Inside a hinge hub, something has to keep the inner rings of two ball bearings apart while a nut clamps them. It is for a patient transfer robot, 20 a year.

The bearings are 6204: 20 mm bore, 28.6 mm over the inner ring, 47 mm outside. Their facing sides are 124 mm apart, and their outer rings sit against shoulders in the hub. Between them the hub is bored 42 mm. A 20 mm pin runs through everything, and its nut clamps the rings with up to 15 kN.

The part goes in after one bearing, and then the second bearing closes the hub. The pin comes much later, when the hub already hangs in its fork and nobody can see or reach inside. It must then slide through at the first try. Only the inner rings may be touched, because the outer ones turn against them.

A thin sleeve round the pin would drop to the bottom of the 42 mm bore and block the pin. So I let the part fill the bore instead. Its body is 40 mm in diameter, which leaves 1 mm all round, and its own bore is 21 mm. If it lies loose at its lowest, it stands 0.5 mm in the pin's way, and the pin's 0.8 mm chamfer lifts it by that much. It then hangs on the pin 0.5 mm clear of the hub.

A 41 mm body would fill the bore better, but it would have only 0.5 mm all round. At its lowest it lies on the hub, which turns with the outer rings. The pin has 0.5 mm of play in it too, so it would not lift it off, and once clamped there the part would rub.

A body that thick would rub on the outer rings. Each end is therefore turned down to a neck 27 mm in diameter and 3 mm long, smaller than the 28.6 mm inner ring.

The necks carry the clamping force: 15,000 / 226 mm² = 66 MPa, well within 6061-T6. The length over the necks is 124.08 mm, for a hub that measures 124 mm between its shoulders. Just 124 mm would be too short: 15 kN squeezes the part by 0.03 mm, and whatever the lathe takes off too much adds to that. The nut would then press through the balls, and a 6204 bears only about 6.6 kN at rest. So the part must be faced 0.05 to 0.10 mm longer than its own hub measures between the shoulders, and the second bearing pressed in by both rings, only until it meets the part. The inner rings may then grip the part too tightly for the pin to lift it. So a 20 mm bar must run through both bearings and the part during the pressing, and be drawn out afterwards. It keeps the part within 0.5 mm of the middle, where the pin passes and the 40 mm body clears the hub. Everything is round about one axis, so it comes off the lathe complete.

CAD program (CadQuery, mm):

```python
"""Chest hub tube."""

import cadquery as cq

PLATE_T = 10
ARM1_INNER = 66
ARM1_OUTER = ARM1_INNER + PLATE_T
BEARINGS = {"6205": (25, 33.6, 52, 15), "6204": (20, 28.6, 47, 14)}  # bore, over the inner ring, outside, width
HUB_TUBE_PLAY, HUB_TUBE_NECK = 2, 3  # the play in the hub is twice that on the pin, which so holds the body clear
HUB_TUBE_EXCESS = 0.08  # each tube is faced 0.05 to 0.10 longer than its own hub measures between the shoulders


bearing = "6204"

diameter, _, outside, width = BEARINGS[bearing]
length = 2 * (ARM1_OUTER - width) + HUB_TUBE_EXCESS
end = [((diameter + 1) / 2, 0), ((diameter + 7) / 2, 0), ((diameter + 7) / 2, HUB_TUBE_NECK), ((outside - 5 - HUB_TUBE_PLAY) / 2, HUB_TUBE_NECK)]

result = (
    cq.Workplane("XZ")
    .polyline(end + [(r, length - z) for r, z in end[::-1]])
    .close()
    .revolve(360, (0, 0, 0), (0, 1, 0))
)
```
